Outside air has to reach a fuel cell without mixing with the gas in the propane tank's bay. Design the passage on the starboard side, 100 a year.

Measure aft from the firewall's rear face, outboard from the aircraft's centreline, and up or down from the inlet's centre. The inlet is a 20 mm hole in the side wall, 32 mm aft. The outlet is an opening in the firewall, 17 wide and 23 high, centred 73 mm outboard at the inlet's height. The wall's inner face lies 87 mm outboard at 13 mm up, 86.5 at the inlet and 85.7 at 13 mm down; it runs straight fore and aft.

The tank comes out to 56 mm from the centreline, and a filler nut begins 29 mm below the inlet. Only cooling-air pressure and flight vibration act on it. No gas may leak in.

The side wall and the firewall are already there, so the duct need not be a full tube. It is a trough, open outboard and forward, whose edges are bonded to both. That leaves two glued outlines to seal, besides the printed walls themselves, and saves a wall where room is short.

It starts 63 mm from the centreline, 7 mm clear of the tank, and is 26 mm high and 46 mm long. With 1.2 mm walls the passage is about 22 × 23.6 mm, or 520 mm² against the inlet's 314 mm², so the duct is not the choke. The cavity ends about 3 mm behind the inlet hole, where a 1.2 mm end wall closes it.

The outboard edges follow the wall's lean with 0.1 mm for glue. Powder-printed PA12 forms that curved edge and the closed end in one piece, and 100 a year would not pay for a mould. As printed, though, it is slightly porous, and a bare 1.2 mm wall cannot be trusted to keep propane out. So before the duct is bonded in, its walls are brushed inside and out with thin epoxy, which is wiped off the glued edges to keep their 0.1 mm gap. Outside corners have a 4 mm radius.

The model, in CadQuery:

```python
"""Starboard air duct, in the aircraft's frame: x to port from the centreline, y aft, z up.

The firewall's rear face lies at y = 52, and the inlet's centre at y = 84, z = -88; starboard is at negative x.
Printed in PA12. Before bonding, brush the walls inside and out with thin epoxy against propane, and wipe it off the glued edges.
"""

import math
import cadquery as cq

STARBOARD = -1
BOND = 0.1
PLATE = 2
PRINT_WALL = 1.2
POD_BELLY, POD_SEAM, POD_WALL = -185, -50, 1.2
POD_HALF, POD_FLAT, POD_FULL = 89, 50, 0.7
FRAMES = (-169, 50, 256, 470)  # front faces
AIR_DUCT = (63, 46, 26)
SCOOP_Z = -88

(inner, length, height), front = AIR_DUCT, FRAMES[1] + PLATE + BOND


def across(y):
    """A sketch plane across the fuselage: x to port, y up; it looks forward."""
    return cq.Workplane("XZ", origin=(0, y, 0))


def window(x, y, width, height, radius, depth):
    return across(front).center(x, y).rect(width, height).extrude(-depth).edges("|Y").fillet(radius)


def pod_side(depth):
    """The pod's lower starboard quarter, that deep under its surface; it leans in by the tool's draft."""
    half, low = POD_HALF - depth, POD_BELLY + depth
    lean = POD_FULL * (POD_SEAM - low) * math.tan(math.radians(1))
    return (
        across(front)
        .moveTo(0, POD_SEAM)
        .lineTo(STARBOARD * half, POD_SEAM)
        .bezier(
            [
                (STARBOARD * (half - lean), POD_SEAM + POD_FULL * (low - POD_SEAM)),
                (STARBOARD * (POD_FLAT + POD_FULL * (half - POD_FLAT)), low),
                (STARBOARD * POD_FLAT, low),
            ],
            includeCurrent=True,
        )
        .lineTo(0, low)
        .close()
        .extrude(-length)
    )


def make_air_duct():
    """It leads a scoop's air past the tank's bay, through the firewall to the fuel cell."""
    x = STARBOARD * (inner + 20)
    duct = window(x, SCOOP_Z, 40, height, 4, length).intersect(pod_side(POD_WALL + BOND))
    return duct.cut(
        window(x, SCOOP_Z, 40 - 2 * PRINT_WALL, height - 2 * PRINT_WALL, 4 - PRINT_WALL, length - PRINT_WALL)
    )


result = make_air_duct()
```
